The gear unit in a robot's wrist, 176 mm across, needs an end cap that keeps its grease in and dust out to IP54, because its own cover is left with eight open screw holes. Taking the unit's flange face as zero, the cover rises from it as a 140 mm boss, 21.5 high, with an O-ring of 3 mm cord and 142 mm bore in a groove round its foot; twelve M6 screws on a 158 mm circle must pass through the cap and the unit's 12 mm flange into a fork behind, clamping the joint against 600 N m. Grease is filled through an M10 × 1 plug on the axis, nothing may catch on passing hoses, and the yearly need is 300.

Since the cap's screws also clamp the gear unit to the fork, it has to be a solid ring at the rim and not a thin cover. I turn it from 6061-T6 and paint it.

A recess of 140 mm, 22 deep, fits over the boss: the boss centres the cap, and 0.5 mm of air at the bottom makes sure that the flange faces meet first and squeeze the O-ring. The cap is 35 high, which leaves 13 mm at the centre for the M10 × 1 thread.

The screws' counterbores end 10 mm above the flange face, so each head bears on 10 mm of metal. An M6 × 35 then passes 22 mm of cap and flange and has 13 mm left in the fork's thread, over two diameters. The heads lie sunk, and the outside is rounded from the 176 mm rim in to the face, so hoses slide off it.

The model, in OpenSCAD:

```openscad
// Drum cap.

$fn = 96;
ROUND = 240;  // facets of the large turned faces
eps = 0.01;

LEAD = 0.6;  // lead-in chamfer of seats and spigots

DRUM_D = 176;
DRUM_CIRCLE = 158;
DRUM_COUNT = 12;
DRUM_START = 15;

CAP_H = 35;
CAP_DEPTH = 22;
CAP_ROOM_D = 140;

CLEAR_D = 6.6;         // M6 clearance
COUNTERBORE_D = 11;    // M6 screw head
CAP_SINK = CAP_H - 10; // depth of the counterbore
CAP_PLUG_D = 10;       // M10 x 1

// Arc that rounds the convex corner "here", going anticlockwise from "back" to "on".
function rounded(back, here, on, r, steps = 24) =
    let (
        a = atan2(here.y - back.y, here.x - back.x) - 90,
        b = atan2(on.y - here.y, on.x - here.x) - 90,
        mid = (a + b) / 2,
        centre = here - r / cos((b - a) / 2) * [cos(mid), sin(mid)]
    )
    [for (k = [0 : steps])
        let (t = a + (b - a) * k / steps)
        centre + r * [cos(t), sin(t)]];

CAP = [[DRUM_D / 2, 0], [DRUM_D / 2, 14], [64, CAP_H - 2], [30, CAP_H]];

// Revolves the outside (radius, z), less the bore.
module lathe() {
    r = CAP_ROOM_D / 2;
    rotate_extrude($fn = ROUND)
        polygon(concat(
            [[0, CAP_DEPTH], [r, CAP_DEPTH], [r, LEAD], [r + LEAD, 0], CAP[0]],
            rounded(CAP[0], CAP[1], CAP[2], 12),
            rounded(CAP[1], CAP[2], CAP[3], 30),
            [CAP[3], [0, CAP_H]]
        ));
}

module cap_holes() {
    for (k = [0 : DRUM_COUNT - 1])
        rotate([0, 0, DRUM_START + 360 * k / DRUM_COUNT])
            translate([DRUM_CIRCLE / 2, 0, 0]) {
                translate([0, 0, -eps])
                    cylinder(d = CLEAR_D, h = CAP_H);
                translate([0, 0, CAP_H - CAP_SINK])
                    cylinder(d = COUNTERBORE_D, h = CAP_SINK + eps);
            }
}

module cap_plug() {
    translate([0, 0, CAP_DEPTH - eps])
        cylinder(d = CAP_PLUG_D, h = CAP_H - CAP_DEPTH + 2 * eps);
}

difference() {
    lathe();
    cap_holes();
    cap_plug();
}
```
